The first turn of a long steel tube coil needs a fixed point beside a robot's forearm, well ahead of the nearest place to bolt to.

That place is a milled, upright pad on a casting, with two M6 threads 34 mm apart on a level line. Count from the rear thread: the coil's tube must be held 282 mm ahead, at the same height, with its centre line 12.7 mm out from the pad's face. The tube is 6.35 mm across and runs vertically there. A bought clamp, 28 × 24 mm, holds it with two M5 screws, 18 mm apart along the level line.

The coil weighs 3.5 kg. The arm tips and turns, so allow 100 N in any direction at the clamp. It is sprayed with water. One for each of 150 robots a year.

The tube's centre lies 12.7 mm out, and half the tube is 3.2 mm, so a straight bar 9.53 mm thick puts the clamp at the right distance with no packing and no bend. That is a stock plate thickness.

The bar is a cantilever, 248 mm from the front screw to the clamp. The worst push is sideways, across the thin direction: 100 N × 248 mm = 24.8 N m. The bar is 26 mm high, and at the 6.6 mm hole the remaining section sees 84 MPa. S355 carries that four times over. The clamp moves about 1.3 mm under such a push, which a springy coil does not mind.

The outline is laser-cut, 316 × 26 mm with 4 mm corners. Two holes are drilled for the M6 screws, and two M5 threads for the clamp go right through the thickness. Paint keeps the water off.

CAD program (FreeCAD, mm):

```python
"""Top bar. Its back, which meets the pad, lies on z = 0; y is up on the robot and -x is ahead.
The hole over the rear thread is at (-238, 283), the middle of the clamp at (-520, 283)."""

import FreeCAD as App
import Part
from FreeCAD import Vector

CLEAR = {3: 3.4, 4: 4.5, 5: 5.5, 6: 6.6, 8: 9, 10: 11, 12: 13.5, 16: 17.5}
TOP_BAR_THICK = 9.53
ARM_COIL_X = 520
TUBE_CLAMP = (28, 24, 12, 18)
TOP_BAR, TOP_BAR_SPOTS = (222, 538, 270, 296), ((238, 283), (272, 283))


def flipped(spots):
    """The same spots on a plane that looks the other way."""
    return [(-u, v) for u, v in spots]


def clamp_spots(place):
    """The two screws of a tube clamp that stands at this place on a plate."""
    x, y = place
    return [(x - TUBE_CLAMP[3] / 2, y), (x + TUBE_CLAMP[3] / 2, y)]


def bar(x0, x1, z0, z1, thickness, corner=4):
    block = Part.makeBox(x1 - x0, z1 - z0, thickness, Vector(x0, z0, 0))
    upright = [e for e in block.Edges if e.BoundBox.ZLength > thickness / 2]
    return block.makeFillet(corner, upright)


def drills(spots, d, depth):
    return [Part.makeCylinder(d / 2, depth + 2, Vector(x, y, -1)) for x, y in spots]


TOP_CLAMP_AT = (-ARM_COIL_X, TOP_BAR_SPOTS[0][1])

x0, x1, z0, z1 = TOP_BAR
screws = drills(flipped(TOP_BAR_SPOTS), CLEAR[6], TOP_BAR_THICK)  # bar screws
threads = drills(clamp_spots(TOP_CLAMP_AT), 5, TOP_BAR_THICK)  # tube clamp screws

result = bar(-x1, -x0, z0, z1, TOP_BAR_THICK).cut(screws + threads)
Part.show(result)
```
